At the rear of an air-driven rotary table, a magnet turns inside this housing and works two switches that lie on its outside, 3,000 units a year. Measured from the table body's back face, the body offers a pilot 15.8 mm across and 1.5 mm high and three M2.5 threads on a 28 mm circle; the magnet's carrier sweeps 14.7 mm across, back to 16 mm. An end cap 18.5 mm outside, with a 1.5 mm floor and a 2.9 mm tapping screw on the axis, runs from 24 to 29 mm, and between it and the housing a 3.5 mm groove must stay open all round, for clamps shaped to 15.5 mm inside and 18.5 mm outside that pinch both rims with about 670 N each. Inside, the clamps reach from 18.25 to 26.25 mm and, at their screws' tips, come within 3.7 mm of the axis. A socket on the cap's floor, 6.4 mm across and 1 mm deep, centres the cap on the housing.

The magnet must be read through the wall, so the housing can't be magnetic steel. It is injection moulded in PBT-GF30, which is stiff enough for the clamps. The tube is 18.5 mm outside with a wall of 1.3 to 1.5 mm and ends at 20.5 mm, which leaves the groove.

Switches and clamps slide round the outside, so it has no draft there; two side slides form it. The inside opens forward to 16 mm and fits over the pilot with 0.1 mm of play.

A 1.2 mm partition at 16.5 mm separates the magnet from the clamps and carries a central post 6.5 mm across at its root. The post meets the cap's floor at 27.5 mm, so its length sets the groove whatever the screw's torque. Its 2.3 mm hole takes the tapping screw.

The flange is 34 mm across and 3 mm thick, cored to 1.5 mm between three screw pads so that it doesn't sink.

The part in CadQuery (millimetres):

```python
"""Switch housing; z = 0 is the table body's back face, and the housing runs back from it toward -z."""

from math import radians, tan
import cadquery as cq

EDGE = 0.3  # the flange's coring stays this far outside the tube
PLAY = 0.1  # a side, in moulded openings
DRAFT = 1
SLOPE = tan(radians(DRAFT))
CLEAR = {2.5: 2.7, 3: 3.4, 4: 4.5}
PILOT_D = 15.8
ROOT_R = 0.5
UNIT_L, UNIT_FLANGE_D, UNIT_FLANGE_T, TUBE_D, WALL = 29, 34, 3, 18.5, 1.5
TUBE_R, ROOM_R = TUBE_D / 2, TUBE_D / 2 - WALL
END_CAP_L = 5
TRACK_W = 3.5
TUBE_L = UNIT_L - END_CAP_L - TRACK_W
ROOM_L, PARTITION = 16.5, 1.2
POST_D = 6.5
POST_HOLE = 2.3
POST_HOLE_L = 9
POST_CORE_D = 3
POST_L = UNIT_L - ROOM_L - PARTITION - WALL
POST_TIP_R = POST_D / 2 - POST_L * SLOPE
UNIT_M = 2.5
UNIT_PCD = 28
PAD_D = 10

# A partition parts the magnet's room from the clamps, and carries the end cap's post
profile = [
    (0, -ROOM_L - PARTITION),
    (POST_CORE_D / 2 - PARTITION * SLOPE, -ROOM_L - PARTITION),
    (POST_CORE_D / 2, -ROOM_L),
    (ROOM_R, -ROOM_L),
    (PILOT_D / 2 + PLAY, 0),
    (UNIT_FLANGE_D / 2, 0),
    (UNIT_FLANGE_D / 2, -UNIT_FLANGE_T),
    (TUBE_R, -UNIT_FLANGE_T),
    (TUBE_R, -TUBE_L),
    (ROOM_R, -TUBE_L),
    (ROOM_R, -ROOM_L - PARTITION),
    (POST_D / 2, -ROOM_L - PARTITION),
    (POST_TIP_R, WALL - UNIT_L),
    (POST_HOLE / 2, WALL - UNIT_L),
    (POST_HOLE / 2, WALL - UNIT_L + POST_HOLE_L),
    (0, WALL - UNIT_L + POST_HOLE_L),
]
housing = cq.Workplane("XZ").polyline(profile).close().revolve(360, (0, 0), (0, 1))
housing = (
    housing.edges("%CIRCLE")
    .filter(
        lambda e: POST_CORE_D / 2 + PLAY < e.radius() < TUBE_R + PLAY
        and any(abs(e.Center().z + depth) < PLAY for depth in (UNIT_FLANGE_T, ROOM_L, ROOM_L + PARTITION))
    )
    .fillet(ROOT_R)
)

# The flange is cored out between its screw pads
pads = (
    cq.Workplane("XY")
    .polarArray(UNIT_PCD / 2, 0, 360, 3)
    .circle(PAD_D / 2)
    .extrude(WALL - UNIT_FLANGE_T)
)
coring = (
    cq.Workplane("XY")
    .circle(UNIT_FLANGE_D / 2 - WALL)
    .circle(TUBE_R + EDGE)
    .extrude(WALL - UNIT_FLANGE_T)
    .cut(pads)
    .edges("|Z")
    .fillet(0.6)
)
screw_holes = (
    cq.Workplane("XY")
    .polarArray(UNIT_PCD / 2, 0, 360, 3)
    .circle(CLEAR[UNIT_M] / 2 + PLAY)
    .extrude(-UNIT_FLANGE_T)
)

result = housing.cut(coring).cut(screw_holes)
```
